Unused ST ports on a fibre enclosure need a cover that keeps dust off the ferrule's path and that a user pulls off with finger and thumb. Each port is a 6.9 mm barrel ending 8.0 mm in front of an 11.5 mm collar, with two 1.5 mm bayonet pins, their axis 5.4 mm from the collar and their ends on an 8.5 mm circle, and a keyway 1.6 mm wide cut through the barrel's wall over its last 4.4 mm; ports are 32.5 mm apart, and 48,000 covers are needed a year.

The cap should push straight on, with no turning to find the bayonet, so it is soft and grips by stretching. TPE does that.

The bore is 8.2 mm at the pins, 0.3 under their circle, and the mouth is 0.2 mm wider to start it. Past the pins it narrows to 6.6 mm and closes round the last 0.85 mm of the barrel, again 0.3 under size. That second grip steadies the cap, which could rock on the two pins alone. It is no dust seal, since the keyway runs under it into the port. The seal is the cap's flat rim, 8.4 mm inside and 10.2 mm outside, which lands on the 11.5 mm collar all round. The cap must therefore be pushed right home, and only the friction of the two grips keeps it there.

The bore only ever narrows inward, so a plain core pin draws out of the mould without a slide. Outside, the cap tapers from 10.2 to 9.4 mm and ends in a dome. At 18 mm long it reaches 10 mm past the barrel, which gives finger and thumb something to hold. The wall is 0.9 mm at the mouth, thin enough to stretch over the pins.

The part in CadQuery (millimetres):

```python
"""Dust cap. It stretches over the bayonet pins, grips the barrel's end and closes on the collar, at z = 0."""

import math

import cadquery as cq

COLLAR_T = 1.5
OPTICAL_Z = 2.5
BARREL_D = 6.9
PIN_D = 1.5
PIN_SPAN = 8.5
PIN_Z = 9.4
CAP_D, CAP_TIP_D, CAP_L, CAP_SQUEEZE = 10.2, 9.4, 18, 0.3

mouth, neck, dome = (PIN_SPAN - CAP_SQUEEZE) / 2, (BARREL_D - CAP_SQUEEZE) / 2, CAP_L - CAP_TIP_D / 2
pins = PIN_Z - OPTICAL_Z - COLLAR_T + PIN_D / 2
inner_r, outer_r = neck - 0.1, CAP_TIP_D / 2
diag = math.sqrt(0.5)

result = (
    cq.Workplane("XZ")
    .moveTo(outer_r, dome)
    .lineTo(CAP_D / 2, 0)
    .lineTo(mouth + 0.1, 0)
    .lineTo(mouth, pins)
    .lineTo(neck, pins + 1)
    .lineTo(inner_r, dome)
    .threePointArc((inner_r * diag, dome + inner_r * diag), (0, dome + inner_r))
    .lineTo(0, CAP_L)
    .threePointArc((outer_r * diag, dome + outer_r * diag), (outer_r, dome))
    .close()
    .revolve(360, (0, 0, 0), (0, 1, 0))
)
```
